Where a thin cable leaves a rigid metal tail it would kink at the edge. This piece must ease the bend.
- Tail: Ø3.2, 4.5 mm long from its shoulder. Over the last 1 mm it has a barb, Ø3.6 at the front and tapering back to Ø3.2.
- Cable: Ø2.2, leaving on the tail's axis and pulled to any side.
- It must hold on the tail without glue and come off by hand.
- A ring with a 7.8 mm bore has to pass over it during repair.
- It is wiped with alcohol and sees -20 to 80 °C.
- Volume: 500 a year.

The sleeve has to stretch over a barb and bend with the cable, so it is rubber. EPDM stands alcohol and the temperature range.

Its inside copies the tail, barb included, and snaps over it. Beyond the tail a 2.2 mm hole fits the cable for another 5.5 mm. Outside it starts at 5.2 mm, well inside the 7.8 mm ring. Over its last 5 mm it tapers from 5.0 to 3.5 mm, so it grows softer towards the tip and spreads the bend along the cable.

It is pressed in a small mould, parted at the wide end, with a barbed core pin. Stripping it off stretches the 3.2 mm mouth over 3.6 mm, about 13%, which rubber takes without a split core.

CAD program (CadQuery, mm):

```python
"""Cable sleeve."""

import cadquery as cq

edge = 0.2  # length of the barb's full diameter, and what the outside loses in diameter before its taper
tail_d = 3.2
tail_len = 4.5
barb_d = 3.6
barb_len = 1
cable_d = 2.2  # two cores and a screen
outlet_d, outlet_tip_d, outlet_len, outlet_taper_len = 5.2, 3.5, 10, 5  # the rubber sleeve eases its bend
tail_outline = [(0, tail_d), (tail_len - barb_len, tail_d), (tail_len - barb_len, barb_d), (tail_len - barb_len + edge, barb_d), (tail_len, tail_d)]
outlet_outline = [(0, outlet_d), (outlet_len - outlet_taper_len, outlet_d - edge), (outlet_len, outlet_tip_d)]


def turn(outline):
    """Revolves an outline about the x axis."""
    points = [(outline[0][0], 0), *[(x, d / 2) for x, d in outline], (outline[-1][0], 0)]
    return cq.Workplane("XY").polyline(points).close().revolve(360, (0, 0, 0), (1, 0, 0))


sleeve = (
    turn(outlet_outline)
    .cut(turn(tail_outline))
    .cut(cq.Workplane("YZ").circle(cable_d / 2).extrude(outlet_len))
)

result = sleeve
```
